Each outer arm of a plate flipper's table is a 19 mm core plate between two side plates. Design the side plate that covers the bolt heads' side. One drawing must suit left and right arms; 160 a year.

Datum: hinge axis, table flat, x outward, z up. The arm ends at x = 1,600. The core spans x = 110 to 1,005. From x = 280 to 730, M16 heads 33 mm across sit on it in rows at z = -115 and -150; on some arms a welded block, x = 314 to 696, z = -166 to -99, takes the place of all but those at x = 280 and 730. The block is 19 mm thick, and a 5 mm fillet weld all round joins its outer end to a beam's end plate. M16 screws pass through your plate in both rows at x = 130; others, from the far side, end in it at x = 180, 1,080 and 1,480, z = -150. M10 screws for a wear strip pass at z = -82, in fours at 50 mm pitch from x = 130, 680, 1,030 and 1,430. Two 16 mm dowels are driven into the core through your plate, at x = 230, z = -150 and at x = 980, z = -115.

The table swings 100° past a post 50 mm either side of the axis. Flat, it rests at z = -255, x = 790 to 803, with up to 25 kN on one plate. Users want to bolt on their own stops.

Bolt heads on some arms and a block on others would mean two drawings. One long window avoids that: x = 207 to 935, z = -168 to -97. It clears the heads by 1.5 mm and the block by 2 mm, and leaves an 87 mm band below and 27 mm above. The block's weld needs more: a square edge would pass it by only 0.1 mm, less than the screws' play. So the window's long edges have a 2 mm bevel at 45° on the face away from the core, from x = 300 to 710, which leaves 1.5 mm. It is ground after the plate is cut.

The plate is 15.9 mm S355, laser-cut. This thickness gives the three M16 screws nearly a full diameter of thread, so they need no nuts.

The lower edge is level at z = -255 from x = 200 to 1,000, which covers the rest. From there it tapers to a 100 mm deep tip. The root starts at x = 55, 5 mm clear of the post with the table flat.

For users' stops, two rows of 17 mm holes at 50 mm pitch fill the plate outside the window. The upper one at x = 980 lets a dowel in, and can't take a stop. Sixteen 12 mm holes pass the strip's screws.

CAD program (FreeCAD, mm):

```python
"""Open skin, drawn flat: x is the brief's x, y is the brief's z, and the thickness runs along z, away from the core."""

import FreeCAD as App
import Part
from FreeCAD import Vector

T16 = 15.88
HOLE_X, HOLE_ROWS, STRIP_ROW, ARM_HOLE, STRIP_HOLE = [130 + 50 * k for k in range(30)], (-115, -150), -82, 17, 12
ARM_TOP, ARM_LOW, ARM_TIP = -70, -255, 1600
ARM_ROOT = [(55, ARM_TOP), (63, -130), (86, -138), (106, -166), (113, -215), (141, -240), (200, ARM_LOW)]
ARM_TAPER = [(1000, ARM_LOW), (1150, -244), (1330, -218), (ARM_TIP, -170)]
WINDOW_Z, WINDOW_POINT, WINDOW_KNEE = (-168, -97), 935, 870
LONG_WINDOWS = [(207, WINDOW_POINT)]
WELD_BEVEL, BEVEL_X = 2, (300, 710)  # clears the weld round the block's outer end; from x to x
WINDOW_BOLTS = [(180, HOLE_ROWS[1])]
TIP_BOLTS = [(x, HOLE_ROWS[1]) for x in (1080, 1480)]
STRIP_SCREWS = [x + 50 * k for x in (130, 680, 1030, 1430) for k in range(4)]


def outline(points):
    """A closed outline."""
    return Part.Face(Part.makePolygon([*points, points[0]]))


def upright_edges(shape):
    return [e for e in shape.Edges if abs(e.BoundBox.ZLength - thickness) < 0.01]


def holes(points, diameter):
    return [Part.makeCylinder(diameter / 2, thickness + 2, Vector(x, y, -1)) for x, y in points]


ARM_GRID = [(x, z) for x in HOLE_X for z in HOLE_ROWS]
OPEN_TAPS = WINDOW_BOLTS + TIP_BOLTS
STRIP_HOLES = [(x, STRIP_ROW) for x in STRIP_SCREWS]


def free_holes(windows, taken):
    return [p for p in ARM_GRID if p not in taken and not any(a < p[0] < b for a, b in windows)]


windows = LONG_WINDOWS
taps = OPEN_TAPS
thickness = T16

z0, z1 = WINDOW_Z
arm = outline([Vector(x, y, 0) for x, y in [*ARM_ROOT, *ARM_TAPER, (ARM_TIP, ARM_TOP)]])
part = arm.extrude(Vector(0, 0, thickness))
tip = [e for e in upright_edges(part) if abs(e.CenterOfMass.x - ARM_TIP) < 0.01]
part = part.makeFillet(6, tip)

for a, b in windows:
    corners = [(a, z0), (WINDOW_KNEE if b == WINDOW_POINT else b, z0), (b, z1), (a, z1)]
    window = outline([Vector(x, y, 0) for x, y in corners]).extrude(Vector(0, 0, thickness))
    part = part.cut(window.makeFillet(7, upright_edges(window)))

part = part.cut(
    holes(free_holes(windows, taps), ARM_HOLE)
    + holes(taps, 16)
    + holes(STRIP_HOLES, STRIP_HOLE)
)

# the bevel of the window's long edges, on the face away from the core
bevel = outline([
    Vector(BEVEL_X[0], z0 + WELD_BEVEL, thickness - 2 * WELD_BEVEL),
    Vector(BEVEL_X[0], z0 - WELD_BEVEL, thickness),
    Vector(BEVEL_X[0], z1 + WELD_BEVEL, thickness),
    Vector(BEVEL_X[0], z1 - WELD_BEVEL, thickness - 2 * WELD_BEVEL),
])
part = part.cut(bevel.extrude(Vector(BEVEL_X[1] - BEVEL_X[0], 0, 0)))

result = part
Part.show(result)
```
